The stand of our measuring machine holds its electronics, and the rear is open. Close it with a removable panel that lets cables in and warm air out.

The opening between the side sheets is 730 mm wide, and those sheets are 503 mm high. Behind it stand two square steel posts, 60 mm wide, centred 340 mm either side of the middle and reaching from 35 to 439 mm above the panel's lower edge.

Mains inlet and sockets stand in one row, 90 mm above that edge, in the upright back of the electronics tray, 8 mm behind the panel. That back is a steel sheet 520 mm wide, and reaches from 35 to 135 mm above the edge. Seen from inside the stand, the row reaches 190 mm to one side of the middle and 175 mm to the other; the inlet is 52 mm high. Plugs go in from outside. The electronics give off some tens of watts, without a fan. The panel must be earthed, and stands in oil mist. 200 a year.

Flat sheet is enough here, since the posts back the panel near both sides. It is laser-cut from 1.5 mm steel, 724 x 503 mm, which leaves a 3 mm seam on each side, and it is powder coated against the oil mist.

One window, 420 x 64 mm, frees the whole row of connectors. It leaves 6 mm above and below the inlet and at least 20 mm at the ends, so the tray behind needn't line up exactly. The tray's back overlaps the window by at least 13 mm all round, and the 8 mm gap between them is too narrow for a finger to reach the mains parts.

Warm air rises, so the slots are in two groups: 12 low down, centred 180 mm up, to let air in, and 20 centred at 400 mm to let it out. Each is 110 x 6 mm.

Four 6 mm holes take M5 screws into the posts, so the panel comes off with one key. A 4 mm hole is for a pressed-in earth stud, which is masked during coating. The cut edges are brushed to a 0.2 mm break, because fitters handle this panel.

The model, in build123d:

```python
"""Rear panel, lying flat: y runs upward from the middle of its lower edge, and its outside faces +z.
PANEL_Z, PANEL_SCREW_Z, STAND_LOW and TRAY_Z are heights above the floor."""

from collections import defaultdict
from build123d import *

Z = Vector(0, 0, 1)
CUT = Mode.SUBTRACT
STANDING = (Align.CENTER, Align.CENTER, Align.MIN)
SIDES = (1, -1)
EDGE_BREAK = 0.2  # on the cut edges of panels and covers
TUBE = 60
STAND_LOW = 37
PANEL_T = 1.5
PANEL_Z = (62, 565)
PANEL_W = 724
PANEL_SCREW_X, PANEL_SCREW_Z = 326, (105, 435)
PANEL_EARTH = (280, 270)
TRAY_Z = STAND_LOW + TUBE
INLET_AT = (-150, 55)


def about(size, middle=0):
    return middle - size / 2, middle + size / 2


def row(pitch, count):
    return [pitch * (k - (count - 1) / 2) for k in range(count)]


def grid(dx, dy, nx=2, ny=2, at=(0, 0)):
    return [(at[0] + x, at[1] + y) for x in row(dx, nx) for y in row(dy, ny)]


def block(x, y, z, mode=Mode.ADD):
    """A box between these limits."""
    with Locations(tuple(sum(span) / 2 for span in (x, y, z))):
        Box(*(abs(b - a) for a, b in (x, y, z)), mode=mode)


def pegs(points, way, d, length, mode=Mode.ADD):
    """A cylinder that starts at each point."""
    with Locations(*(Plane(p, z_dir=way) for p in points)):
        Cylinder(d / 2, length, align=STANDING, mode=mode)


def holes(points, way, d, depth, sink_d=0, sink=0):
    """A hole from each point, counterbored if a size is given."""
    pegs(points, way, d, depth, CUT)
    if sink_d:
        pegs(points, way, sink_d, sink, CUT)


def brushed(sheet, edge):
    """Sheet with its cut edges broken on both faces; holes for screws and clinched parts stay square."""
    if not edge:
        return sheet
    normals = defaultdict(list)
    with BuildPart() as part:
        add(sheet)
        for face in part.faces():
            for e in face.edges():
                normals[e].append(face.normal_at(e @ 0.5))
        chamfer([e for e, n in normals.items() if n[0].dot(n[-1]) < 0.5 and e.length > (20 if e.is_closed else 3.5)], edge)
    return part.part


def panel():
    with BuildPart() as part:
        block(about(PANEL_W), (0, PANEL_Z[1] - PANEL_Z[0]), (0, PANEL_T))
        fillet(part.edges().filter_by(Axis.Z), 2)
        holes([(s * PANEL_SCREW_X, z - PANEL_Z[0], 0) for s in SIDES for z in PANEL_SCREW_Z], Z, 6, PANEL_T)
        holes([(*PANEL_EARTH, 0)], Z, 4, PANEL_T)  # for the earth stud, whose head lies flush under the coat
    return part.part


edge = EDGE_BREAK

with BuildPart() as part:
    add(panel())
    with BuildSketch():
        with Locations((0, TRAY_Z + INLET_AT[1] - PANEL_Z[0])):
            RectangleRounded(420, 64, 6)
        with Locations(*grid(130, 16, 4, 5, (0, 400)), *grid(130, 16, 4, 3, (0, 180))):
            SlotOverall(110, 6)
    extrude(amount=PANEL_T, mode=CUT)

result = brushed(part.part, edge)
```
